Each side of a robot forearm has a recess with screws and wiring in it, and the part wanted here closes one. x runs from the elbow axis toward the hand, y outward from the arm's middle plane. The recess is 1.5 mm deep. Its half height is 28 mm at x = 0, 25 at 50, 19 at 84, 13 at 135 and 12 at 174, with round ends that reach x = -28 and 186. The arm's half width there is 44.5, 42, 28.5, 17 and 19.6 mm. From x = 174 to its tip the recess is deeper at mid-height, 2.6 to 3.1 mm. The recess's floor is straight across z but the arm's sides are crowned, so toward its upper and lower edges the recess gets shallower, to 0.6 mm at x = 152 and 0.2 mm at 165. This floor is only a rim 0.8 mm wide. Within it the arm is hollow: from x = 60 onward down to the web, and round the elbow axis down to a cheek whose face lies 36.5 mm from the middle plane. A web 2 mm thick lies on the middle plane, with 8.3 mm holes at x = 72, z = ±11 and x = 135, z = ±6.5; the cover opposite needs half of them. It carries no load but handling, must come off for service without a screwdriver, and is seen by everyone who uses the arm. The yearly number is 400.

The surface curves along the arm, and two long pegs must stand on its hollow side. Nylon powder printing makes both in one piece without a mould, and PA12 is tough enough for snap legs.

The cover is 1.7 mm thick and follows the recess with a 0.3 mm gap all round. Up to x = 152 it stands 0.2 mm proud at mid-height, but its upper and lower edges stand 1.1 mm proud there and 1.5 mm at x = 165. From x = 174 on its middle lies up to 1.4 mm below the arm's side. From x = 60 onward a layer inside makes it 2.7 mm.

Two pegs, about 35 and 18 mm long, pass through the web and catch behind it. Each ends in two legs with barbs 0.4 mm proud of the hole. Bending a 1.85 mm leg by that much over 9 mm strains it 1.5 × 1.85 × 0.4 / 81 = 1.4 %, which it can do repeatedly. Both pegs sit on the same side of the centre line, so the same cover, turned over, fits the other side and uses the free holes. A 4 mm notch in the edge near each peg takes a blade. The nylon is white by itself and stays unpainted.

The elbow end reaches 100 mm past the nearest peg and needs a hold of its own. With the pegs alone, as a strip about 50 mm wide (I = 20.5 mm⁴, E = 1700 MPa), it is lifted 1.5 mm, out of the recess, by 3 × 1700 × 20.5 × 1.5 / 100³ = 0.16 N. So two pads 10 mm across and 3.5 mm high stand on its inside at x = -15, z = ±15, between the screw heads round the elbow axis and the recess's rim. On each, a self-adhesive hook-and-loop dot, 3 mm thick when closed, fills the rest of the 6.5 mm between cover and cheek. At about 5 N/cm² the two dots hold 2 × 0.785 × 5 = 8 N. They go on the pads closed, and pressing the cover home sticks them to the cheek in the right place. For service a blade frees the pegs first, then the elbow end is pulled off by hand.

The model, in CadQuery:

```python
"""Forearm cover."""

import cadquery as cq

FOREARM = 290
FORK_GAP = 32.5  # from the middle to a cheek of shoulder or elbow
CHEEK_T = 4  # of a link where it lies on an output flange
COVER_T = 1.5
X = (1, 0)

PEG_HOLE = 8.3
PEG_L = 11
LEG_T, BARB, BARB_W = 2, 0.4, 5  # of a snap peg, which lets go at about 20 N
PRY_D = 4  # a notch for a blade in the cover's edge beside each peg


def snap_peg(catch, along, length, hole=PEG_HOLE):
    """Two legs whose barbs catch at this point, and let go over a ramp of 45 degrees; the peg comes from so far back."""
    r = hole / 2
    barbs = (
        cq.Workplane("XZ")
        .polyline([(0, -0.25), (r - 0.3, -0.25), (r + BARB, BARB + 0.05), (r + BARB, 0.8), (r - 0.3, 2.4), (0, 2.4)])
        .close()
        .revolve(360, (0, 0), (0, 1))
        .intersect(cq.Workplane().box(2 * hole, BARB_W, 4, centered=(True, True, False)).translate((0, 0, -1)))
    )
    shank = (
        cq.Workplane("XZ")
        .polyline([(0, -length), (r - 0.15, -length), (r - 0.15, 2.5), (r - 0.65, 3), (0, 3)])
        .close()
        .revolve(360, (0, 0), (0, 1))
    )
    slot = (
        cq.Workplane()
        .box(2 * (r - LEG_T), 2 * hole, PEG_L + 1, centered=(True, True, False))
        .translate((0, 0, 2 - PEG_L))
    )
    peg = barbs.union(shank).cut(slot)
    return cq.Workplane(obj=peg.val().moved(cq.Location(cq.Plane(catch, (1, 0, 0), along))))


FOREARM_ROWS = [(-35, 44.5), (-18, 44.5)]
PANEL_ROWS = [(0, 44.5, 28), (16, 44.5, 27.5), (33, 44.3, 26.5), (50, 42, 25), (67, 36, 22), (84, 28.5, 19), (101, 22.5, 16.5),
              (118, 19, 14.5), (135, 17, 13), (152, 16, 12), (174, 18.5, 12)]
PANEL_TIP = (190, 26.5)
FOREARM_PEGS = [(72, 11), (135, 6.5)]
TAPE_PADS, TAPE_PAD_D, TAPE_T = [(-15, -15), (-15, 15)], 10, 3  # hook-and-loop dots, so thick when closed, hold the elbow end to the cheek
WEB_T = 2


def panel_top(inset):
    """The points along the upper edge of the cover's outline."""
    return [(x, h - inset) for x, _, h in PANEL_ROWS]


def forearm_panel(inset):
    """The cover's outline seen from the side."""
    top = panel_top(inset)
    bottom = [(x, -h) for x, h in top]
    return (
        cq.Workplane("XZ")
        .spline(top, tangents=[X, X])
        .threePointArc((sum(top[-1]), 0), bottom[-1])
        .spline(bottom, tangents=[X, X])
        .moveTo(*top[0])
        .threePointArc((-top[0][1], 0), bottom[0])
        .wire()
    )


def forearm_layer(inset, thickness):
    """A layer in the left cover's outline, from the floor of its recess outward."""
    floor = [(x, w - COVER_T) for x, w, *_ in [*FOREARM_ROWS, *PANEL_ROWS, PANEL_TIP]]
    roof = [(x, w + thickness) for x, w in floor]
    return (
        cq.Workplane()
        .spline(floor)
        .lineTo(*roof[-1])
        .spline(roof)
        .moveTo(*floor[0])
        .lineTo(*roof[0])
        .wire()
        .extrude(35, both=True)
        .intersect(forearm_panel(inset).extrude(-70))
    )


def pry_notch(inset, near):
    """A cutter that notches a side cover where its upper edge comes nearest to this point."""
    edge = cq.Workplane("XZ").spline(panel_top(inset), tangents=[X, X]).val()
    t = 0.5
    for _ in range(30):  # steps along the edge to the foot of the perpendicular
        t += (cq.Vector(*near) - edge.positionAt(t)).dot(edge.tangentAt(t)) / edge.Length()
    foot = edge.positionAt(t)
    return cq.Workplane("XZ", origin=(foot.x, -60, foot.z)).circle(PRY_D / 2).extrude(-120)


def make_forearm_cover():
    cover = (
        forearm_layer(1.3, 1.5)
        .translate((0, -1, 0))  # the narrow end is thicker
        .intersect(cq.Workplane().box(FOREARM - 60, 50, 60, centered=(False, False, True)).translate((60, 0, 0)))
        .union(forearm_layer(0.3, COVER_T + 0.2))
    )
    for x, z in FOREARM_PEGS:
        line = cq.Edge.makeLine(cq.Vector(x, 0, z), cq.Vector(x, 60, z))
        under = min(v.Y for v in line.intersect(cover.val()).Vertices())
        cover = cover.union(snap_peg((x, -WEB_T / 2, z), (0, -1, 0), under + WEB_T / 2 + 2.5))
    cover = cover.cut(forearm_layer(1, 10).translate((0, COVER_T + 0.21, 0)))
    for x, z in FOREARM_PEGS:
        cover = cover.cut(pry_notch(0.3, (x - PEG_HOLE, 0, z)))
    low = FORK_GAP + CHEEK_T + TAPE_T
    pads = (
        cq.Workplane("XZ", origin=(0, low, 0))
        .pushPoints(TAPE_PADS)
        .circle(TAPE_PAD_D / 2)
        .extrude(-(PANEL_ROWS[0][1] - 1 - low))  # ends within the cover's thickness
    )
    return cover.union(pads)


result = make_forearm_cover()
```
